Four AA cells (up to 14.5 × 50.5 mm, nub 5.5 mm wide) ride in series behind a school robot's base plate, in this open-topped case; 20,000 a year. From the middle of the plate's rear edge, on its top face, M3 holes lie 4 and 14 mm forward at ±5 mm across. The plate is 1.6 mm thick and 8.4 mm off the floor. Motors hang 7 mm above it from 9 mm forward; brackets leave 22 mm free between them. Each cell meets a spring and a 1 mm high stud, on 2.2 mm eyelets wired outside the ends. A separate cover takes an M3 screw at each end, 21.9 mm behind the edge, 3 mm up and 31 mm from the middle. A reversed cell must make no contact. The lead's two 1.2 mm wires must be gripped, and the tail kept short and clear of ramps.

Three cells lie in a row that slopes at 30 degrees, with the fourth under them. The body is 43 mm deep, against 61 mm for a flat row; a square block would be 11 mm shorter but hold the cells higher. The tail is rounded, to clear ramps. It is moulded in ABS with 1.5 mm walls and 0.5 degrees of draft.

A tongue 20 mm wide and 1.6 mm thick runs forward between the brackets. Hexagon pockets hold its nuts, so it is screwed from below. Cells and case weigh about 1.1 N, 18.5 mm behind the tongue's root. A tenfold bump gives 204 N mm on 8.5 mm³, or 24 MPa, before the two gussets help.

Beside each stud two drafted shoulders stand 1.7 mm high and 6.1 mm apart at the floor. A nub passes between them; a reversed cell's flat end stops about 0.5 mm short of the stud.

Pockets 2 mm deep outside the end plates take eyelets and wires. A comb with 1 mm slits pinches the lead, and bosses hold the inserts for the cover's screws.

CAD program (CadQuery, mm):

```python
"""Cell holder. Its origin is the middle of the lower front cell, 9.3 mm behind the base plate's rear edge and 7.2 mm above its top face; +X points to the rear."""

import math
import cadquery as cq

GRID = 10
BOLT_HOLE = 3.2
BOARD_T = 1.6
NUT_H = 2.4
DOME_NUT_H = 6
INSERT_D = 4
CORNER_R = 0.8
DRAFT = 0.5
BAY_D = 14.6
BAY_L = 54.4
WALL = 1.5
SLOPE = 30
INSIDE_R, OUTSIDE_R = WALL / 2, 1.5 * WALL  # where two walls meet
EYELET_D = 2.2
SEAT_D = 8.6
NUB_GAP, SHOULDER_W, SHOULDER_H, SHOULDER_RISE = 6.1, 1.4, 1.7, 4
POCKET_DEPTH = 2
FLAP_PLAY = 0.3
LID_BOSS_D = 7.2
LID_BOSS_L = 6.4
LID_SCREW_Z = -4.2
LID_HOLE_L = 5.2
CRADLE_T, CRADLE_YS, CRADLE_LAND, CRADLE_TOP = 1.1, (8.6, 20), 3, 1.5
GRIP_X, GRIP_W, GRIP_PITCH, GRIP_H = -5.2, 1, 2.2, 4
SIGN_L, SIGN_W, SIGN_DEPTH, SIGN_Y = 4, 1, 0.3, 14
TONGUE_W, TONGUE_T, GUSSET_H, NUT_POCKET_AF = 20, 1.6, 9, 5.7
UNDER_TONGUE_R = 0.4  # all that the base plate's edge leaves room for
BASE_Z = NUT_H + DOME_NUT_H
BASE_TOP = BASE_Z + BOARD_T
HOLDER_X = 68.3  # from the base plate's middle to the lower front cell; the tail stands out well past the wheels
HOLDER_BOLT_XS = (45, 55)
HOLDER_Z = BASE_Z + WALL + BAY_D / 2  # its floor lies level with the base plate's underside


def level(z):
    return cq.Workplane("XY", origin=(0, 0, z))


def row(count, pitch=GRID):
    return [(k - (count - 1) / 2) * pitch for k in range(count)]


BAY_R, STEP_X, STEP_Z = BAY_D / 2, BAY_D * math.cos(math.radians(SLOPE)), BAY_D * math.sin(math.radians(SLOPE))
CELL_PLACES, CELL_WAYS = [(0, 0), (STEP_X, STEP_Z), (0, 2 * STEP_Z), (2 * STEP_X, 0)], [-1, 1, -1, 1]
LEAN = math.tan(math.radians(DRAFT))
FLOOR_Z, RIM_TOP_Z = -BAY_R, 2 * STEP_Z + BAY_R
FRONT_LEAN = (RIM_TOP_Z - FLOOR_Z) * LEAN
FRONT_X, TAIL_X = -BAY_R - WALL - FRONT_LEAN, 2 * STEP_X + BAY_R
END_Y = BAY_L / 2 + WALL
POCKET_Y = END_Y + POCKET_DEPTH
FLAP_Y = POCKET_Y + FLAP_PLAY
TONGUE_Z = BASE_TOP - HOLDER_Z


def wedge(reach, foot_x, top_x, foot_r):
    """The outline that stands off the cells' axes by reach. Its front runs from foot_x up to top_x; its tail is round."""
    half, top = math.tan(math.radians(SLOPE / 2)), 2 * STEP_Z + reach
    foot, tail, shoulder = (foot_x, -reach), (2 * STEP_X + reach / half, -reach), (reach * half, top)
    outline = cq.Sketch().polygon([foot, tail, shoulder, (top_x, top), foot])
    for corner, radius in ((foot, foot_r), (tail, reach), (shoulder, reach)):
        nearest = cq.selectors.NearestToPointSelector((corner[0], corner[1], 0))
        outline = outline.reset().vertices(nearest).fillet(radius)
    return outline.reset()


def holder_room(end_y):
    outline = wedge(BAY_R, -BAY_R, -BAY_R - FRONT_LEAN, INSIDE_R)
    return cq.Workplane("XZ").placeSketch(outline).extrude(end_y, both=True)


def above_rim():
    """What lies above the holder's front wall and above the middle of its rear cell."""
    far = 4 * BAY_D
    return (
        cq.Workplane("XZ")
        .polyline([(-far, RIM_TOP_Z), (0, RIM_TOP_Z), (0, 0), (far, 0), (far, far), (-far, far)])
        .close()
        .extrude(far, both=True)
    )


def between_end_plates(length=BAY_L):
    low, high = length / 2 - BAY_D * LEAN, length / 2 + 2 * BAY_D * LEAN
    return (
        cq.Workplane("YZ")
        .polyline([(-low, -BAY_D), (low, -BAY_D), (high, 2 * BAY_D), (-high, 2 * BAY_D)])
        .close()
        .extrude(4 * BAY_D, both=True)
    )


def trapezoid(x, z, width, height, angle):
    """Stands on (x, z); width is that of its wider end, which is the upper one if angle is over 90."""
    inset = height / math.tan(math.radians(angle))
    foot, top = width / 2 + min(inset, 0), width / 2 - max(inset, 0)
    return [(x - foot, z), (x + foot, z), (x + top, z + height), (x - top, z + height)]


bolts = [(x - HOLDER_X, y) for x in HOLDER_BOLT_XS for y in row(2)]
tongue_x = bolts[0][0] - GRID / 2

# Front wall, floor and tail. They run on past the end plates, round the pockets for the eyelets and their wires
holder = (
    cq.Workplane("XZ")
    .placeSketch(wedge(BAY_R + WALL, FRONT_X, FRONT_X + FRONT_LEAN * 1.2, OUTSIDE_R))
    .extrude(POCKET_Y, both=True)
    .cut(holder_room(POCKET_Y))
    .cut(above_rim())
)

# end plates, drafted on the inside and rounded into front wall, floor and tail
room = (
    cq.Workplane("XZ")
    .moveTo(-BAY_R, FLOOR_Z)
    .lineTo(2 * STEP_X, FLOOR_Z)
    .threePointArc(
        (2 * STEP_X + BAY_R * math.sqrt(0.5), -BAY_R * math.sqrt(0.5)),
        (TAIL_X, 0),
    )
    .lineTo(TAIL_X, RIM_TOP_Z)
    .lineTo(-BAY_R - FRONT_LEAN, RIM_TOP_Z)
    .close()
    .extrude(END_Y, both=True)
    .intersect(between_end_plates())
)
room = (
    room.edges()
    .filter(lambda e: e.Center().z < RIM_TOP_Z - 1 and (abs(e.Center().y) > 1 or e.Center().x < 0))
    .fillet(INSIDE_R)
)
holder = (
    holder.union(holder_room(END_Y))
    .cut(above_rim().intersect(between_end_plates()))  # the radii end at the rim
    .cut(room)
)

# Cradles
for x0, x1, top in ((-BAY_R - WALL / 2, -CRADLE_LAND, -CRADLE_LAND), (CRADLE_LAND, 2 * STEP_X - CRADLE_LAND, CRADLE_TOP)):
    cradles = (
        level(FLOOR_Z)
        .pushPoints([((x0 + x1) / 2, side * y) for y in CRADLE_YS for side in (-1, 1)])
        .rect(x1 - x0, CRADLE_T)
        .extrude(top - FLOOR_Z, taper=DRAFT)
    )
    for x, z in CELL_PLACES:
        cradles = cradles.cut(cq.Workplane("XZ").moveTo(x, z).circle(BAY_R).extrude(BAY_L, both=True))
        cradles = cradles.cut(
            cq.Workplane("XZ").polyline(trapezoid(x, z, BAY_D, BAY_R, 91)).close().extrude(BAY_L, both=True)
        )
    holder = holder.union(cradles)

# Seats that make all bays equally long, and beside each stud two shoulders that stand over it: only a cell's nub gets between them
for side in (-1, 1):
    for x, z in CELL_PLACES:
        if z:
            seat_plane = cq.Plane(origin=(x, side * BAY_L / 2, z), xDir=(1, 0, 0), normal=(0, side, -LEAN))
            holder = holder.union(cq.Workplane(seat_plane).circle(SEAT_D / 2).extrude(WALL / 2))
for (x, z), way in zip(CELL_PLACES[1:], CELL_WAYS[1:]):
    holder = holder.union(
        level(FLOOR_Z)
        .pushPoints([(x + u, way * (BAY_L / 2 - SHOULDER_H / 2 + WALL / 4)) for u in row(2, NUB_GAP + SHOULDER_W)])
        .rect(SHOULDER_W, SHOULDER_H + WALL / 2)
        .extrude(z + SHOULDER_RISE - FLOOR_Z, taper=DRAFT)
    )

# Plus and minus, sunk in the floor beside the front and the rear cells
for x, way in ((STEP_X / 2, CELL_WAYS[0]), (3 * STEP_X / 2, CELL_WAYS[-1])):
    holder = holder.cut(
        level(FLOOR_Z)
        .pushPoints([(x, SIGN_Y), (x, -SIGN_Y)])
        .rect(SIGN_L, SIGN_W)
        .extrude(-SIGN_DEPTH)
    )
    holder = holder.cut(level(FLOOR_Z).moveTo(x, way * SIGN_Y).rect(SIGN_W, SIGN_L).extrude(-SIGN_DEPTH))

# Bosses for the inserts of the lid's screws
boss_foot = trapezoid(STEP_X, FLOOR_Z - WALL, LID_BOSS_D + 0.3, LID_SCREW_Z - FLOOR_Z + WALL, 89)
bosses = (
    cq.Workplane("XZ")
    .moveTo(STEP_X, LID_SCREW_Z)
    .circle(LID_BOSS_D / 2)
    .extrude(FLAP_Y, both=True)
    .union(cq.Workplane("XZ").polyline(boss_foot).close().extrude(FLAP_Y, both=True))
    .cut(between_end_plates(2 * (FLAP_Y - LID_BOSS_L)))
)
holder = holder.union(bosses)
for side in (-1, 1):
    holder = holder.cut(
        cq.Workplane("XZ", origin=(STEP_X, side * FLAP_Y, LID_SCREW_Z))
        .circle(INSERT_D / 2)
        .extrude(side * LID_HOLE_L)
    )

# The comb in the right pocket, whose two slits pinch the wires of the lead
comb_plane = cq.Workplane("XZ", origin=(GRIP_X, END_Y, RIM_TOP_Z - GRIP_H / 2))
comb = comb_plane.rect(2 * GRIP_PITCH + GRIP_W, GRIP_H).extrude(-POCKET_DEPTH)
slits = comb_plane.rarray(GRIP_PITCH, 1, 2, 1).rect(GRIP_W, GRIP_H).extrude(-POCKET_DEPTH, combine=False)
holder = holder.union(comb.cut(slits))

# The corners of front wall and comb are chamfered, to clear the lid's inside radii
for side in (-1, 1):
    holder = holder.cut(
        cq.Workplane("XY")
        .box(2 * BAY_D, INSIDE_R * math.sqrt(2), INSIDE_R * math.sqrt(2))
        .rotate((0, 0, 0), (1, 0, 0), 45)
        .translate((0, side * POCKET_Y, RIM_TOP_Z))
    )

# Tongue that is bolted to the base plate, and its two gussets
tongue = (
    level(TONGUE_Z)
    .moveTo((tongue_x + FRONT_X + WALL) / 2, 0)
    .rect(FRONT_X + WALL - tongue_x, TONGUE_W)
    .extrude(TONGUE_T)
    .edges("|Z")
    .fillet(CORNER_R)
    .cut(level(TONGUE_Z).pushPoints(bolts).circle(BOLT_HOLE / 2).extrude(TONGUE_T))
)
holder = holder.union(tongue)
root_x, tip_x, root_z = FRONT_X + WALL / 2, tongue_x + 2 * CORNER_R, TONGUE_Z + TONGUE_T
for z, radius in ((root_z, INSIDE_R), (TONGUE_Z, UNDER_TONGUE_R)):
    holder = holder.edges("|Y").edges(cq.selectors.NearestToPointSelector((FRONT_X, 0, z))).fillet(radius)
gussets = (
    level(root_z)
    .pushPoints([((tip_x + root_x) / 2, y) for y in row(2, 2 * CRADLE_YS[0])])
    .rect(root_x - tip_x, WALL)
    .extrude(GUSSET_H, taper=DRAFT)
    .cut(
        cq.Workplane("XZ")
        .polyline([(tip_x, root_z + 0.5), (FRONT_X, root_z + GUSSET_H), (tip_x, root_z + GUSSET_H)])
        .close()
        .extrude(TONGUE_W, both=True)
    )
)
holder = holder.union(gussets)

# Pockets that keep the tongue's nuts from turning
nut_room = (
    cq.Workplane("XY")
    .polygon(6, NUT_POCKET_AF / math.cos(math.pi / 6))
    .workplane(offset=NUT_H)
    .polygon(6, (NUT_POCKET_AF + 2 * NUT_H * math.tan(math.radians(1))) / math.cos(math.pi / 6))
    .loft(ruled=True)
)
nut_pocket = (
    cq.Workplane("XY")
    .polygon(6, (NUT_POCKET_AF + 2 * CRADLE_T) / math.cos(math.pi / 6))
    .extrude(NUT_H, taper=1)
    .cut(nut_room)
)
for x, y in bolts:
    holder = holder.union(nut_pocket.translate((x, y, root_z)))

holder = holder.cut(cq.Workplane("XZ").pushPoints(CELL_PLACES).circle(EYELET_D / 2).extrude(BAY_L, both=True))

result = holder
```
